Two arms fold out from a cable bar, and each turns on one of these; that makes 40,000 a year, for dry rooms. Datum: the top of the arm's foot, which is 1.5 mm thick with a 3.8 mm hole. Above it come a 1 mm nylon washer, the bar's 2 mm leaf with a 5.5 mm hole, a 1 mm steel washer and a wave washer. The wave washer is 2.2 mm high when free and 0.5 when flat, and should work near the middle of that range. Washer bores are 5.3.

The pivot goes in from above through a 14 mm hole in the bar, whose top is at 10.5. Below the foot there are 5 mm free. Leaf and foot are already painted. The arm must still turn through 90° by hand after fastening, and stay where it is left. A push on an open arm can load the pivot sideways with 200 N.

A plain rivet would squeeze the stack solid when it is set. This one has a 5 mm shoulder that stands on the arm's foot and takes the setting force, so the arm still turns.

The shoulder is 5.45 mm long: 1 + 2 + 1 for washers and leaf, and 1.45 for the wave washer, close to the middle of its range. Its pressure gives the friction that holds the arm; the force to swing it is to be tested. In the 5.5 mm hole the shoulder has 0.25 mm a side, which leaves room for paint.

The 3.5 mm tail passes through the foot and is upset to 5.4 mm, 1.4 mm high. In shear it carries 200 / 9.6 mm² = 21 MPa, so strength is no concern and soft C10C steel, which upsets well, will do. The 8.5 mm head covers the washers' bores and passes the 14 mm hole.

Cold heading suits the shape and the number. The rivet is zinc plated before setting.

CAD program (OpenSCAD, mm):

```openscad
// Pivot rivet. Shoulder rivet as set; with a tail's length, as headed.

$fn = 96;

T = 1.5;      // arm's foot
THICK = 2;    // bar's leaf
HEAD_D = 8.5;
HEAD_H = 3.5;
PIN_D = 5;
TAIL_D = 3.5;
SET_D = 5.4;
SET_H = 1.4;
WASHER = [5.3, 10, 1];  // M5
WAVE_GAP = 1.45;
PIN_L = 2 * WASHER[2] + THICK + WAVE_GAP;

function xz(c) = [c[0], c[1]];
function unit(v) = v / norm(v);

// Arc of radius r in the square corner p, between its neighbours a and b
function rounded(a, p, b, r) =
    let (u = unit(a - p), v = unit(b - p), steps = $fn / 4)
    [for (i = [0 : steps])
        let (t = 90 * i / steps)
        p + r * (u + v) - r * (v * cos(t) + u * sin(t))];

// Corners are [x, z] or, with a fillet, [x, z, r]
module turned(corners) {
    n = len(corners);
    rotate_extrude()
        polygon([
            for (i = [0 : n - 1])
                let (c = corners[i])
                each (len(c) == 3
                    ? rounded(xz(corners[(i + n - 1) % n]), xz(c),
                              xz(corners[(i + 1) % n]), c[2])
                    : [c])
        ]);
}

tail = undef;

end = tail
    ? [[TAIL_D / 2, -tail, 0.3], [0, -tail]]
    : [[TAIL_D / 2, -T], [SET_D / 2, -T],
       [SET_D / 2, -T - SET_H, 1], [0, -T - SET_H]];

turned(concat(
    [[0, PIN_L + HEAD_H], [HEAD_D / 2, PIN_L + HEAD_H, 1],
     [HEAD_D / 2, PIN_L, 0.3], [PIN_D / 2, PIN_L, 0.15],
     [PIN_D / 2, 0], [TAIL_D / 2, 0]],
    end
));
```
